Behind the bearing housing of a rotary feedthrough we need a ring that holds the motor's stator, retains the bearings and passes cooling water. Depths count rearward from the bearing housing's end face.

- Bearing housing: bore 80.02; the last bearing's outer ring ends 6.00 mm inside and needs 0.01 mm of nip, about 10 kN. A pole spacer ahead of the bearings is ground to give it. Six M5 threads on 64.5 mm radius, from 40°.
- Shaft nut: 58 mm across, to 8 mm depth.
- Water, 6 bar: two 5 mm galleries at 49 mm radius, 0° and 200°, each inside an O-ring 8 x 2 recessed in that face. Each continues rearward in a pipe with a taper R 1/8 end, at 73 mm radius, same angles.
- Stator: 115 x 25 mm, from 20.5 mm; coil heads 109.4 mm across reach 6.5 mm further forward. Peak torque 12 N m.
- Rear cover: meets you at 38 mm; four M5 screws on 76 mm radius, from 55°.

Room ends at 105 mm radius. 200 a year.

One ring does three jobs here, and most of its faces are round, so it is turned from 304 and then drilled and tapped.

Its spigot, 79.98 mm across, reaches 6.01 mm into the bore and so gives the nip. Turning alone can't be trusted to hold 0.01 mm, so the pole spacer is ground to suit the finished spigot. Six M5 screws share the 10 kN, 1.7 kN each. The 72 mm bore clears the shaft nut by 7 mm.

The stator rests on a 1 mm ledge and is bonded over 17 mm of its length. A peak of 12 N m loads the glue with 209 N / 6,140 mm² = 0.03 N/mm². The pocket's floor stays 2 mm from the coil heads.

A straight drilling, slanted 43°, joins each gallery to its pipe, with no cross hole to plug. It starts on a spot face square to the drill, whose 5.5 x 7.5 mm mouth lies inside the 8 mm O-ring.

The pocket's bottom corner is bevelled by 3 mm. Left square, it would come within 0.2 mm of the drilling; now at least 2.2 mm remains.

CAD program (CadQuery, mm):

```python
"""Motor housing."""

from math import cos, dist, radians, sin
import cadquery as cq

M2_5 = (2.5, 0.45)
M3 = (3, 0.5)
M4 = (4, 0.7)
M5 = (5, 0.8)
CLEAR = {M2_5: 2.9, M3: 3.4, M4: 4.5, M5: 5.5}  # clearance holes, ISO 273
R_1_8, R_3_8, R_1_2 = (9.73, 0.907), (16.66, 1.337), (20.96, 1.814)  # pipe threads, ISO 7-1: taper R in parallel Rp
HOUSING_L = 169
WATER_ANGLES = (0, 200)  # supply, return
GALLERY_R = 49
GALLERY_D = 5
PLATE_Z = 32.5
BOLT_R, BOLT_ANGLES, BOLT_TAP = 64.5, range(40, 360, 60), 11
POLE_D, POLE_L = 79.98, 16
MAGNET_T = 5
CAGE_T = MAGNET_T + 0.2  # magnet cage inside the bearing housing, thicker than its magnets so that they aren't clamped
CAGE_Z = PLATE_Z - CAGE_T / 2
POLE_Z = (CAGE_Z - POLE_L, CAGE_Z + CAGE_T)
BEARING_W = 18
BEARING_Z = (63, 145)
NUT_Z = BEARING_Z[1] + BEARING_W
POLE_SPACER = (79.9, 72, BEARING_Z[0] - POLE_Z[1] - POLE_L)
NIP = 0.01  # of the spigot on the stack, about 10 kN; the pole spacer is ground to give it
RING_D, RING_L = 182, 38
STATOR_D = 115
RING_WALL, STACK_SEAT, SINK_D = 12, 20.5, 9.5
RING_GRIP = 31
PIPE_R = 73
PIPE_TAP = 11
LINK_SLANT, LINK_L = 43, 34  # drilling from gallery to pipe, steep enough for its tools to pass the spigot
LINK_SPOT_D, LINK_SPOT_H = 5.5, 3  # spot face square to that drilling, inside the gallery's O-ring
RIM_R = 76
COVER_ANGLES = range(55, 360, 90)


def corners(profile):
    """The profile's points, with its chamfers cut."""
    points = []
    for k, (d, z, *cut) in enumerate(profile):
        if not cut:
            points.append((d, z))
            continue
        for d1, z1, *_ in (profile[k - 1], profile[(k + 1) % len(profile)]):
            share = cut[0] / dist((d / 2, z), (d1 / 2, z1))
            points.append((d + (d1 - d) * share, z + (z1 - z) * share))
    return points


def polar(r, angles):
    return [(r * cos(radians(a)), r * sin(radians(a))) for a in angles]


def tap_drill(thread):
    return {R_1_8: 8.8, R_3_8: 15.25, R_1_2: 19}.get(thread, round(thread[0] - thread[1], 2))


def tap_room(thread):
    """Drilled depth under a blind thread."""
    return min(2.5 * thread[1], 3)


SPIGOT = NUT_Z - NIP - HOUSING_L
MOTOR_HOUSING = [(POLE_SPACER[1], SPIGOT, 0.3), (POLE_D, SPIGOT, 0.5), (POLE_D, 0),  # spigot and bearing retainer
                 (RING_D, 0, 0.8), (RING_D, RING_L, 0.8), (STATOR_D + 0.06, RING_L, 0.5), (STATOR_D + 0.06, STACK_SEAT),
                 (STATOR_D - 2, STACK_SEAT), (STATOR_D - 2, RING_WALL, 3), (POLE_SPACER[1], RING_WALL, 0.5)]

ring = (
    cq.Workplane("XZ")
    .polyline([(d / 2, z) for d, z in corners(MOTOR_HOUSING)])
    .close()
    .revolve(360, (0, 0, 0), (0, 1, 0))
    .faces(">Z")
    .workplane(origin=(0, 0, 0))
    .pushPoints(polar(BOLT_R, BOLT_ANGLES))
    .cboreHole(CLEAR[M5], SINK_D, RING_L - RING_GRIP)
    .pushPoints(polar(RIM_R, COVER_ANGLES))
    .cboreHole(tap_drill(M5), M5[0], BOLT_TAP, BOLT_TAP + tap_room(M5))
    .pushPoints(polar(PIPE_R, WATER_ANGLES))
    .cboreHole(tap_drill(R_1_8), R_1_8[0], PIPE_TAP, PIPE_TAP + GALLERY_D)
)

link = (
    cq.Workplane("XY")
    .circle(GALLERY_D / 2)
    .extrude(LINK_L)
    .union(cq.Workplane("XY").circle(LINK_SPOT_D / 2).extrude(LINK_SPOT_H, both=True))
    .rotate((0, 0, 0), (0, 1, 0), LINK_SLANT)
    .translate((GALLERY_R, 0, 0))
)
for angle in WATER_ANGLES:
    ring = ring.cut(link.rotate((0, 0, 0), (0, 0, 1), angle))

result = ring
```
